- Holds a pleated filter in front of the air outlet of a dust container. The owner pulls it out upward to clean it.
- Datum: container floor at the inner face of its rear wall, centre line; depth runs forward, in mm.
- Filter pack: 58.7 wide, 40.7 high, 8 deep, bonded in from the front.
- Guides at each side, 32 high: 62.4 apart, but 66.0 apart within 2.7 of the wall. Lips in front of them, 56.4 apart, leave a depth of 11.1 at the floor. Wall and lips part by 1.6° going up.
- Outlet in the wall: round, 24 across, centred 23.8 above the floor.
- Up to 400 Pa pulls toward the outlet.
- It must go in only one way round, sit tight against the wall, stay in when the container is tipped, and come out by hand.
- 100,000 a year.

The guides widen upward, so the frame is a wedge: 62 mm wide, 44 mm high, 11 mm deep at the foot and 12.2 mm at the top. Pushed down to the floor, it keeps 0.1 mm of play behind the lips, so the wedge does not clamp it. The air pulls it tight to the wall, with up to 400 Pa × 56 × 38 mm = 0.85 N; with the air off it is loose by that 0.1 mm. So as drawn it misses the need to sit tight. To meet it, the rear face must get a groove around the window, 1 mm outside its edge, 2 mm wide and 0.6 mm deep, with a ring of soft foam 1 mm thick glued in. The foam stands 0.4 mm proud and closes the 0.1 mm gap with a squeeze of 0.3 mm, or 30%. At 6 kPa on 408 mm² it presses with 2.4 N; its friction adds about 2 N to the nub's hold, so the frame should then come out at 4.5 to 5.5 N, still by hand, to be tested.

A flange, 1.8 mm wide and 1.4 mm thick, runs along both sides at the rear. It fits only the wide part of the guides, so the frame cannot go in back to front. Upside down, its thick end will not enter.

The pack drops into a pocket 8.4 mm deep and rests on a ledge around a 56 × 38 mm window.

A bar, 3.6 × 1.4 mm, crosses the window and carries a 0.8 mm nub that clicks in under the outlet's upper edge. The play leaves the bar 0.7 mm to bend, which takes about 1.4 N. With the nub's 45° sides and friction it should let go at 2.5 to 3.5 N, to be tested.

Moulded in ABS, with a straight draw from front to rear.

CAD program (CadQuery, mm):

```python
"""Filter frame. It stands on y = 0; z = 0 lies on the box's rear wall. It is a wedge, since its guides widen upward; this and its key let it in one way round only."""

import cadquery as cq
from math import radians, tan

THIN = 1.4
DRAFT, RIB_DRAFT, PIN_DRAFT = 1, 0.75, 0.6
FLOOR_Z = 8.8
FILTER_W = 62
FILTER_H = 44
FILTER_D = 11
PLEAT_D = 8
FILTER_Z = FLOOR_Z + THIN + 0.2
KEY_W = 1.8
NUB_H = 0.8
FAN_Z = 34
EYE_D = 22


def pad(width, y0, y1, z0, z1, r=0, draft=DRAFT):
    """Extrudes a rectangle, centred on x = 0, from its root at z0 up or down to z1; it narrows by the draft."""
    sketch = cq.Sketch().rect(width, y1 - y0)
    if r:
        sketch = sketch.vertices().fillet(r).reset()
    plane = cq.Plane(
        origin=(0, (y0 + y1) / 2, z0),
        xDir=(1, 0, 0),
        normal=(0, 0, 1 if z1 > z0 else -1),
    )
    return cq.Workplane(plane).placeSketch(sketch).extrude(abs(z1 - z0), taper=draft)


half, front = FILTER_W / 2, FILTER_D + FILTER_H * tan(radians(DRAFT + PIN_DRAFT))
nub_y = FAN_Z + EYE_D / 2 + 1 - FILTER_Z - 1.45  # just under the top of the outlet

slope = (
    cq.Workplane("YZ")
    .polyline([(0, FILTER_D), (FILTER_H, front), (FILTER_H, front + 1), (0, front + 1)])
    .close()
    .extrude(half, both=True)
)

result = (
    pad(FILTER_W, 0, FILTER_H, 0, front, 2, RIB_DRAFT)
    .cut(pad(FILTER_W - 2 * THIN, THIN, FILTER_H - THIN, front, FILTER_D - PLEAT_D - 0.4, 2 - THIN, RIB_DRAFT))
    .cut(slope)
    .union(pad(FILTER_W + 2 * KEY_W, 2, FILTER_H - 2, 0, THIN, 1))
    .cut(pad(FILTER_W - 6, 3, FILTER_H - 3, 0, FILTER_D, 1, 0))
    .union(pad(FILTER_W, nub_y - 1.8, nub_y + 1.8, 0, THIN))  # a springy bar that carries the nub
    .union(pad(4, nub_y - 1.2, nub_y + 1.2, 0, -NUB_H, draft=45))
)
```
